- The window over a microphone's touch controls: fingers slide on it, and indicator LEDs must show through while the board stays hidden.
- Sits in a pocket on top of a barrel-shaped housing. At the pocket's middle the housing's surface is 30.9 mm from the body's axis and falls 4.4° toward the rear. The housing is 66.5 across at its mouth, 50 mm ahead of the pocket's middle, and 53.6 at its rear end, 40.4 mm behind it; its side is a single arc that leaves the mouth leaning 1° inward.
- Pocket: 24.3 wide, 50.9 long, corners 5.15, 0.9 deep, its floor following the surface.
- Opening through the pocket's floor: 19.2 x 45, corners 2.6.
- Touch board: flat, 18 x 44, bonded underneath without air gaps. Its upper face is 28.1 mm from the axis at the middle, parallel to the surface there.
- Held by adhesive; no visible fixings.
- Yearly need: 100,000.

A curved top and a flat board have to meet without air between them, so the lens is curved outside and flat inside. It is moulded in smoked polycarbonate, which lets the LEDs through and hides the board.

The outline is 24 x 50 with 5 mm corners, leaving 0.3 mm of play across the pocket and 0.9 along it. A rim 1.1 mm thick lies on the pocket's floor. It gives a bonding ledge about 2.4 mm wide all round, and its top stands 0.2 mm proud of the housing.

Inside the rim, an 18 x 44 block drops through the opening, with 0.6 mm free at each side. Its flat underside matches the board. At its middle the lens is about 3 mm thick on its crown and 1.7 at the block's long edges; toward the block's ends it is about 0.3 thinner. All of it is shaped in one direction, so a simple two-part mould makes it.

The model, in OpenSCAD:

```openscad
/*
Touch lens. Lies in a pocket on top of the housing

The origin is on the body's axis, 36 mm ahead of the pocket's middle; z runs to the rear, y is up.
*/

$fn = 96;

BODY_D = 66.5;
REAR_D = 53.6;
REAR_Z = 76.4;
MOUTH_Z = -14;
LENS_Z = 36;
LENS_W = 24;
LENS_L = 50;
LENS_SUNK = 0.9;
TOUCH_W = 18;
TOUCH_L = 44;
TOUCH_Y = 28.1;
TOUCH_SLOPE = 4.4;
ARC_STEPS = 12;

function polar(radius, angle) = radius * [cos(angle), sin(angle)];

// The solid within the body's skin, or within a surface that lies deeper by inset.
module barrel(inset = 0) {
    start = [BODY_D / 2 - inset, MOUTH_Z];
    dx = (REAR_D - BODY_D) / 2;
    dz = REAR_Z - MOUTH_Z;
    // the side leaves the mouth at 91 degrees; the arc turns by twice the angle between that and the chord
    chord_angle = atan2(dz, dx);
    half_turn = chord_angle - 91;
    arc_r = norm([dx, dz]) / 2 / sin(half_turn);
    rotate_extrude($fn = 180)
        polygon([
            [0, MOUTH_Z],
            start,
            for (i = [1 : ARC_STEPS - 1])
                let (a = half_turn * i / ARC_STEPS)
                    start + polar(2 * arc_r * sin(a), 91 + a),
            [REAR_D / 2 - inset, REAR_Z],
            [0, REAR_Z]
        ]);
}

module lens_prism(width, length) {
    r = (width - TOUCH_W) / 2 + 2;
    translate([0, 0, LENS_Z])
        rotate([-90, 0, 0])
            linear_extrude(height = BODY_D)
                offset(r = r)
                    offset(delta = -r)
                        square([width, length], center = true);
}

// under the lens; z points into the housing, y to the rear
module on_touch_face() {
    translate([0, TOUCH_Y, LENS_Z])
        rotate([90 + TOUCH_SLOPE, 0, 0])
            children();
}

module lens() {
    difference() {
        intersection() {
            union() {
                difference() {
                    barrel(-0.2);
                    barrel(LENS_SUNK);
                }
                intersection() {
                    lens_prism(TOUCH_W, TOUCH_L);
                    barrel(LENS_SUNK / 2);
                }
            }
            lens_prism(LENS_W, LENS_L);
        }
        on_touch_face()
            translate([-(TOUCH_W + 0.01) / 2, -LENS_L, 0])
                cube([TOUCH_W + 0.01, 2 * LENS_L, BODY_D]);
    }
}

lens();
```
